- Base plate of a chuck guard, between a grinder's workhead and the sheet guard round the chuck.
- Datum: spindle axis on the workhead's flat end face; y to the rear, z up. The face spans y ±130 and z −127 to 130.
- A round flange, 130 mm across, stands 10 mm out of that face. Its outer 7 mm carry a squeezed felt ring and two visor rings.
- M6 threads in the face at y ±112, z ±88.
- An M8 stop screw passes at (35.3, −87.1), an M12 switch at (58, 58).
- The sheet guard stands on the plate within y −29.5 to 101.5 and z −123.5 to 116 and is fixed to it for good.
- Coolant, grit, knocks from a visor. 20 needed yearly.

The flange sets the thickness. It stands out 10 mm, and felt and visor rings use 7, so the plate gets 3 mm. Mild steel of that thickness welds well to the sheet guard and stays flat between its screws.

All of it is one flat outline with holes, so it is laser-cut. It is then tumbled to take the edges off, and powder coated together with the guard.

The outline runs to y ±124 and from z −124 to 118. That takes in the whole foot of the sheet guard, and keeps the plate inside the workhead's face. The corners have 8 mm radius.

The middle hole is 131 mm, 0.5 mm clear of the flange all round. Four 6.6 mm holes take the M6 screws. The stop screw and the switch are threaded into the workhead, so here they only get clearance, 9 and 13.5 mm; a knock on the stop goes into the casting.

The model, in CadQuery:

```python
"""Guard plate."""

import math
import cadquery as cq

CLEARANCE = {3: 3.4, 4: 4.5, 5: 5.5, 6: 6.6, 8: 9, 10: 11, 12: 13.5}
CAP_HEAD = {3: (5.5, 2.5), 4: (7, 3), 5: (8.5, 4), 6: (10, 5), 8: (13, 6), 10: (16, 8), 12: (18, 10)}  # across, key
SENSOR_THREAD = (12, 1)


def polar(radius, angle, centre=(0, 0)):
    return (centre[0] + radius * math.cos(math.radians(angle)), centre[1] + radius * math.sin(math.radians(angle)))


SLEEVE_FLANGE = (130, 323)
GUARD_PLATE_T = 3
VISOR_ARC = (-60, 106)
VISOR_TAB = 4
VISOR_STOP_R = 94
VISOR_HEEL = VISOR_ARC[0] - VISOR_TAB
VISOR_STOP_ARC = 2 * math.degrees(math.asin(CAP_HEAD[8][0] / 2 / VISOR_STOP_R))
VISOR_STOP = polar(VISOR_STOP_R, VISOR_HEEL - VISOR_STOP_ARC / 2)
VISOR_SWITCH_R = 82
VISOR_SWITCH_ANGLE = 45

back = (
    cq.Workplane("YZ")
    .moveTo(0, (118 - 124) / 2)
    .rect(2 * 124, 118 + 124)
    .extrude(GUARD_PLATE_T)
    .edges("|X")
    .fillet(8)
)
back = (
    back.pushPoints([(0, 0)])
    .circle((SLEEVE_FLANGE[0] + 1) / 2)
    .cutBlind(GUARD_PLATE_T)
    .pushPoints([polar(VISOR_SWITCH_R, VISOR_SWITCH_ANGLE)])
    .circle(CLEARANCE[SENSOR_THREAD[0]] / 2)
    .cutBlind(GUARD_PLATE_T)
    .pushPoints([(y, z) for y in (-112, 112) for z in (-88, 88)])
    .circle(CLEARANCE[6] / 2)
    .cutBlind(GUARD_PLATE_T)
    .pushPoints([VISOR_STOP])
    .circle(CLEARANCE[8] / 2)
    .cutBlind(GUARD_PLATE_T)
)

result = back
```
